A single-board computer stands upright in an open bay on the front of a robot's tower, and this is the bay's bottom. Taking the middle of the bay on the tower wall's front face as the datum, the 3 mm wall has two slots of 10.2 x 2.2 mm, 18 mm to each side. The circuit board's lower edge is 0.5 mm above this part. From it a round video socket, 8.3 mm across, points straight down, 6 mm to the robot's right and 11.6 mm ahead of the wall; the tallest sockets reach 20.1 mm ahead. Two end walls stand on the part, with outer faces 45 mm from the middle. It carries hardly any load, must come out together with the computer, and is made once a year.

The video socket reaches down through this floor, so floor and computer can only move together. The floor is therefore slipped onto the socket first and then pushed into the wall with the computer, its tabs sitting dry in their slots.

Since the computer hangs on its own screws, 2 mm plywood is enough, and it fits the 2.2 mm slots. Laser cutting gives the outline and the hole in one pass.

The floor is 90 mm long, flush with the end walls, and 23 mm deep, which covers the tallest sockets with 2.9 mm to spare. Two tabs 10 mm wide reach 3 mm back, through the full wall. The hole is 8.8 mm across, which leaves 0.25 mm all round the socket: enough to slip on, and close enough to keep the floor from sliding out by itself.

The model, in FreeCAD:

```python
"""Bay floor."""

import FreeCAD as App
import Part
from FreeCAD import Vector

THIN_PLY = 2
PLY = 3
PCB_T = 1.6
PI_SPACER = 3
PI_VIDEO = (-6, 8.3, 7)
BAY_L = 90
BAY_DEEP = 23
BAY_TAB = 10
BAY_TAB_PITCH = 36


def holes(d, points):
    """Round holes through the sheet."""
    return [Part.makeCylinder(d / 2, THIN_PLY + 2, Vector(x, y, -1)) for x, y in points]


floor = Part.makeBox(BAY_L, BAY_DEEP, THIN_PLY, Vector(-BAY_L / 2, 0, 0))
tabs = [
    Part.makeBox(BAY_TAB, 2 * PLY, THIN_PLY, Vector(x - BAY_TAB / 2, -PLY, 0))
    for x in (-BAY_TAB_PITCH / 2, BAY_TAB_PITCH / 2)
]
floor = floor.multiFuse(tabs).removeSplitter()
floor = floor.cut(holes(PI_VIDEO[1] + 0.5, [(-PI_VIDEO[0], PI_SPACER + PCB_T + PI_VIDEO[2])]))

result = floor
Part.show(result)
```
